- Base of a sensor block that a scissor lift holds near a pipe wall. Forty a year.
- Datum: mid-length, at the height of the two scissor pins.
- Hinge pin: 6 mm, at +59 mm. Sliding pin: 6 mm, running from −36.8 to −60.1 mm; the ends of this run stop the lift. Link eyes: 10 mm wide, 7 mm radius.
- When folded, the lift's middle pin lies at mid-length, 7.3 mm inward. Its head is 10 mm across.
- A wear cap, 150 x 28 mm, sits 26 mm outward, with M3 threads at ±63 mm. Its outer face has no screws, and the joint is watertight.
- A 111 x 21 mm board stands on 14 mm spacers, with M2 screws at ±52 mm and wiring beneath.
- The lead enters the rear end by an M8x1 gland.
- An M3x5 button screw sits in the middle of the front end, 18 mm outward.
- Push from the lift: up to 125 N.
- The board measures nanotesla, so nothing magnetic.

Non-magnetic and light, 6061 suits the sensors. Hard anodising protects the slot in which the pin slides. The piece is milled from bar on all six sides.

The inner half is a channel: a 10.4 mm gap for the links between cheeks 5.8 mm thick. A slot 6.1 mm wide guides the sliding pin, and its ends are the lift's stops. At mid-length, a notch of 6.5 mm radius in each cheek makes room for the folded middle pin.

The outer half is a tray 36 mm wide. A pocket 98 x 20 mm and 13 mm deep takes the wiring and leaves 4.5 mm above the channel. The gland's hole runs lengthwise into it.

An O-ring groove surrounds pocket and board screws. At 1.15 mm deep it squeezes a 1.5 mm cord by 23%. The cap's screws come up from the channel, outside the seal, with sunk heads, so the wearing face stays whole. The hinged link's eye covers the front screw, so the hinge pin must be pulled before a worn cap can be changed.

The part in FreeCAD (millimetres):

```python
"""Sensor carrier."""

import math
import FreeCAD as App
import Part
from FreeCAD import Vector

ALONG, BACK = Vector(1, 0, 0), Vector(-1, 0, 0)
OUT, IN = Vector(0, 1, 0), Vector(0, -1, 0)
PITCHES = {2: 0.4, 3: 0.5, 4: 0.7, 5: 0.8, 6: 1.0, 8: 1.0}  # M8 is the fine thread of a gland
CLEARANCES = {2: 2.4, 3: 3.4, 4: 4.5, 5: 5.5}
SCISSOR_RANGE = (7, 37)  # degrees between the lift's links and the block's length, folded and raised
PIN_D = 6
LINK_L = 120
CLEVIS_W = 22
CLEVIS_GAP = 10.4
FIXED_PIN_X = 84
BLOCK_X = 25
BLOCK_L, TRAY_W, TRAY_LOW, TRAY_TOP, CHANNEL_ROOF = 150, 36, 10, 26, 8.5
CAP_SCREWS = (-63, 63)
SENSOR_ROOM_W = 22
TRAY_ROOM_L = 98
TRAY_ROOM = 13
STRIP_SCREWS = [(-52, 0), (52, 0)]
CAP_SEAL, CAP_SEAL_DEPTH = (114.6, 24.6, 5.5), 1.15  # the middle of the O-ring's groove
TRAY_SEAMS, SEAM_DEPTH, TRAY_SCREW_AT, PIN_NOTCH_R = (-25, 25), 0.4, (BLOCK_L / 2, 18, 0), 6.5
SENSOR_GLAND_AT, SENSOR_GLAND_THREAD = (18, 7), 28


def cos(angle):
    return math.cos(math.radians(angle))


def facing(point, normal):
    """A place on a face; its z points out of the metal."""
    return App.Placement(Vector(*point), App.Rotation(Vector(0, 0, 1), normal))


def section(points):
    """The half section (radius, z) of a round piece."""
    corners = [Vector(r, 0, z) for r, z in points]
    return Part.Face(Part.makePolygon(corners + corners[:1]))


def sink(places, points):
    tool = section([(0, 0), *points]).revolve(Vector(0, 0, 0), Vector(0, 0, 1), 360)
    return [tool.transformed(place.toMatrix()) for place in places]


def bore(places, diameter, depth, lead):
    """A hole with a lead-in at its mouth."""
    radius = diameter / 2
    return sink(places, [(radius + lead, 0), (radius, -lead), (radius, -depth), (0, -depth)])


def tapped(places, size, depth):
    """A blind thread, drilled three pitches deeper."""
    core, end = (size - PITCHES[size]) / 2, depth + 3 * PITCHES[size]
    return sink(places, [(size / 2, 0), (size / 2, -depth), (core, -depth), (core, -end), (0, -end - 0.6 * core)])


def countersunk(places, size, depth):
    """For an ISO 10642 head."""
    head, hole = 1.12 * size, CLEARANCES[size] / 2
    return sink(places, [(head, 0), (hole, hole - head), (hole, -depth), (0, -depth)])


def oblong(length, width, radius, depth):
    """A block with round corners, reaching down from the tray's top."""
    block = Part.makeBox(length, depth, width, Vector(-length / 2, TRAY_TOP - depth, -width / 2))
    return block.makeFillet(radius, [e for e in block.Edges if e.BoundBox.YLength > depth / 2])


def slot(start, end, width):
    """A slot along x through the clevis, between the centres of its ends."""
    r, z = width / 2, -CLEVIS_W
    edges = [
        Part.LineSegment(Vector(start, -r, z), Vector(end, -r, z)),
        Part.Arc(Vector(end, -r, z), Vector(end + r, 0, z), Vector(end, r, z)),
        Part.LineSegment(Vector(end, r, z), Vector(start, r, z)),
        Part.Arc(Vector(start, r, z), Vector(start - r, 0, z), Vector(start, -r, z)),
    ]
    return Part.Face(Part.Wire([e.toShape() for e in edges])).extrude(Vector(0, 0, 2 * CLEVIS_W))


def seam(x, z):
    corners = [
        Vector(x + SEAM_DEPTH, 0, z),
        Vector(x, 0, z + SEAM_DEPTH),
        Vector(x - SEAM_DEPTH, 0, z),
        Vector(x, 0, z - SEAM_DEPTH),
    ]
    return Part.Face(Part.makePolygon(corners + corners[:1])).extrude(Vector(0, TRAY_TOP, 0))


def link_span(angle):
    return LINK_L * cos(angle)


near, far = (FIXED_PIN_X - BLOCK_X - link_span(a) for a in SCISSOR_RANGE)

tray = Part.makeBox(BLOCK_L, TRAY_TOP - TRAY_LOW, TRAY_W, Vector(-BLOCK_L / 2, TRAY_LOW, -TRAY_W / 2))
clevis = Part.makeBox(BLOCK_L, TRAY_LOW + 8, CLEVIS_W, Vector(-BLOCK_L / 2, -8, -CLEVIS_W / 2))
channel = Part.makeBox(BLOCK_L, 20, CLEVIS_GAP, Vector(-BLOCK_L / 2, CHANNEL_ROOF - 20, -CLEVIS_GAP / 2))
carrier = tray.fuse(clevis).removeSplitter().cut(channel)

carrier = carrier.cut(slot(near, far, PIN_D + 0.1))  # its ends stop the scissors
notch_at = Vector((near + FIXED_PIN_X - BLOCK_X) / 2, -8, -CLEVIS_W)  # the folded links' middle pin lies here
carrier = carrier.cut(Part.makeCylinder(PIN_NOTCH_R, 2 * CLEVIS_W, notch_at))
carrier = carrier.cut(bore([facing((FIXED_PIN_X - BLOCK_X, 0, CLEVIS_W / 2), Vector(0, 0, 1))], PIN_D, CLEVIS_W, 0.3))

carrier = carrier.cut(oblong(TRAY_ROOM_L, SENSOR_ROOM_W - 2, 4.2, TRAY_ROOM))
carrier = carrier.cut(tapped([facing((x, TRAY_TOP, z), OUT) for x, z in STRIP_SCREWS], 2, 5.2))

length, width, radius = CAP_SEAL
groove = oblong(length + 2, width + 2, radius + 1, CAP_SEAL_DEPTH).cut(
    oblong(length - 2, width - 2, radius - 1, CAP_SEAL_DEPTH)
)
carrier = carrier.cut(groove)

# two seams on each side of the tray
carrier = carrier.cut([seam(x, side * TRAY_W / 2) for side in (1, -1) for x in TRAY_SEAMS])

carrier = carrier.cut(countersunk([facing((x, CHANNEL_ROOF, 0), IN) for x in CAP_SCREWS], 3, TRAY_TOP - CHANNEL_ROOF))
carrier = carrier.cut(tapped([facing((-BLOCK_L / 2, *SENSOR_GLAND_AT), BACK)], 8, SENSOR_GLAND_THREAD))
carrier = carrier.cut(tapped([facing(TRAY_SCREW_AT, ALONG)], 3, 5.8))

result = carrier.removeSplitter()
Part.show(result)
```
